A robot vacuum cleaner has four small gearboxes, two for its wheels and two for its brushes. This is the last gear in each. Heights count from the motor's face.

- It is driven at 3.17 to 1 by an acetal pinion: 12 teeth, module 0.8, 20 degrees, profile shift +0.3, at heights 8.8 to 13.0 mm, 20 mm from this gear's axis.
- On the pinion's axis turns a wheel 24.7 mm across, at heights 5.8 to 8.8 mm. Stay clear of it.
- It sits fast on a knurled steel shaft of 3.5 mm.
- It runs between two thrust bosses round the shaft, at heights 5.0 and 13.0 mm. The case's wall lies at 13.3 mm.
- Torque is 0.06 N m in steady running at 85 rpm, and 0.25 N m at peak.
- 400,000 are needed a year.

The ratio and the 12-tooth pinion call for 38 teeth, and a shift of −0.3 keeps the 20 mm centre distance. At 0.25 N m the tooth force is 0.25 / 0.0152 = 16 N. On a face 3.5 mm wide that bends the tooth with about 18 MPa, which a moulded PA6 gear can take. PA6 also runs well against the acetal pinion.

The rim spans heights 9.3 to 12.8 mm: fully inside the pinion's teeth, and above the neighbouring wheel. Only a slim hub, 7 mm across, goes on down to 5.2 mm. That gives a 3.44 mm bore 7.6 mm long for the knurled shaft, and 0.2 mm of play at each thrust boss.

The web is 2.1 mm thick, recessed by 0.7 mm on both sides. The gate sits in that recess, so its stub lies 1.2 mm from the case's wall and can't rub.

The model, in build123d:

```python
"""Output gear. Its hub ends flush with the rim and runs on a boss of the case, so the gate in its web lies 1.2 from the case's wall."""

import math
from build123d import *

DRAFT = 0.6
STAGES = ((0.5, 12, 48), (0.5, 12, 48), (0.8, 12, 38))  # module, pinion, wheel: 50.7 to 1 in all
SHIFT, BACKLASH = 0.3, 0.22  # in modules
OUTPUT_Z = (5.2, 9.3, 12.8)
BOX_H = 14.8
WEB_DEEP = 0.7
SHAFT_END = 3.5


def cos(angle):
    return math.cos(math.radians(angle))


def lean(height, draft=DRAFT):
    return abs(height) * math.tan(math.radians(draft))


def outline(*corners):
    """A face through corners (x, y), or (x, y, r) where the corner is rounded."""
    if sum(a[0] * b[1] - a[1] * b[0] for a, b in zip(corners, corners[1:] + corners[:1])) < 0:
        corners = corners[::-1]
    points, bends, edges = [Vector(c[0], c[1]) for c in corners], [], []
    for k, (corner, point) in enumerate(zip(corners, points)):
        back, on = (points[k - 1] - point).normalized(), (points[(k + 1) % len(points)] - point).normalized()
        r, half = corner[2] if len(corner) > 2 else 0, math.acos(back.dot(on)) / 2
        bends.append((point + back * r / math.tan(half), point + (back + on).normalized() * (r / math.sin(half) - r), point + on * r / math.tan(half)) if r else (point,))
    for bend, following in zip(bends, bends[1:] + bends[:1]):
        if len(bend) == 3:
            edges.append(Edge.make_three_point_arc(*bend))
        if (following[0] - bend[-1]).length > 1e-6:
            edges.append(Edge.make_line(bend[-1], following[0]))
    return Face(Wire(edges))


def slab(face, z0, z1):
    return Solid.extrude(face.moved(Pos(0, 0, z0)), (0, 0, z1 - z0))


def rod(at, d, z0, z1):
    return Solid.make_cylinder(d / 2, abs(z1 - z0), Plane((at[0], at[1], min(z0, z1))))


def cone(at, d0, d1, z0, z1):
    return Solid.make_cone(d0 / 2, d1 / 2, abs(z1 - z0), Plane((at[0], at[1], z0), z_dir=(0, 0, z1 - z0)))


def post(at, d, root, tip, draft=DRAFT):
    """A drafted boss, d across at its tip."""
    return cone(at, d + 2 * lean(tip - root, draft), d, root, tip)


def lead_in(at, d, mouth, way, size=0.3):
    """The chamfer at the mouth of a hole that goes up (way 1) or down (way -1)."""
    return cone(at, d + 2 * size, d - 0.2, mouth, mouth + way * (size + 0.1))


def turned(*profile, bearings=None):
    """A profile of (r, z) corners revolved about z: all round, or between two bearings."""
    start, end = bearings or (180, 540)
    return Solid.revolve(outline(*profile).moved(Rot(90, 0, 0)), end - start, Axis.Z).moved(Rot(0, 0, start - 90))


def less(shape, *tools):
    return Compound([solid for part in [shape.cut(*tools)] for solid in part.solids()])


def cut(*shapes):
    add(list(shapes), mode=Mode.SUBTRACT)


def teeth(module, count, shift):
    """The outline of a spur gear of 20 degrees, with a tooth on +x."""
    pitch = module * count / 2
    base, root, tip = pitch * cos(20), pitch - module * (1.25 - shift), pitch + module * (1 + shift)

    def involute(r):
        angle = math.acos(min(base / r, 1))
        return math.tan(angle) - angle

    def flank(r, tooth, side):
        half = (math.pi / 2 + 2 * shift * math.tan(math.radians(20)) - BACKLASH / 2) / count + involute(pitch) - involute(r)
        angle = 2 * math.pi * tooth / count + side * half
        return r * math.cos(angle), r * math.sin(angle)

    foot, edges = base if base - root > 0.15 else root, []
    middle = foot + 0.4 * (tip - foot)
    for k in range(count):
        edges += [Edge.make_three_point_arc(*(flank(r, k, side) for r in (foot, middle, tip)[::-side])) for side in (-1, 1)]
        edges += [Edge.make_line(flank(tip, k, -1), flank(tip, k, 1)), Edge.make_line(flank(root, k, 1), flank(root, k + 1, -1))]
        edges += [Edge.make_line(flank(root, k, side), flank(foot, k, side)) for side in (-1, 1) if foot > root]
    return Face(Wire.combine(edges)[0])


def gear_wheel(stage, z0, z1, hub):
    """Teeth on a rim, with a web in the middle."""
    module, _, count = STAGES[stage]
    rim = module * count / 2 - 4.2 * module
    return less(slab(teeth(module, count, -SHIFT), z0, z1), *(turned((hub, a), (rim, a), (rim, b), (hub, b)) for a, b in ((z0 - 1, z0 + WEB_DEEP), (z1 - WEB_DEEP, z1 + 1))))


hub0, z0, z1 = OUTPUT_Z
with BuildPart() as gear:
    add([gear_wheel(2, z0, z1, 3), post((0, 0), 7, z0 + 1, hub0), rod((0, 0), 7, z1 - 1, z1)])
    cut(rod((0, 0), SHAFT_END - 0.06, 0, BOX_H), lead_in((0, 0), SHAFT_END - 0.06, hub0, 1), lead_in((0, 0), SHAFT_END - 0.06, z1, -1))

result = gear.part
```
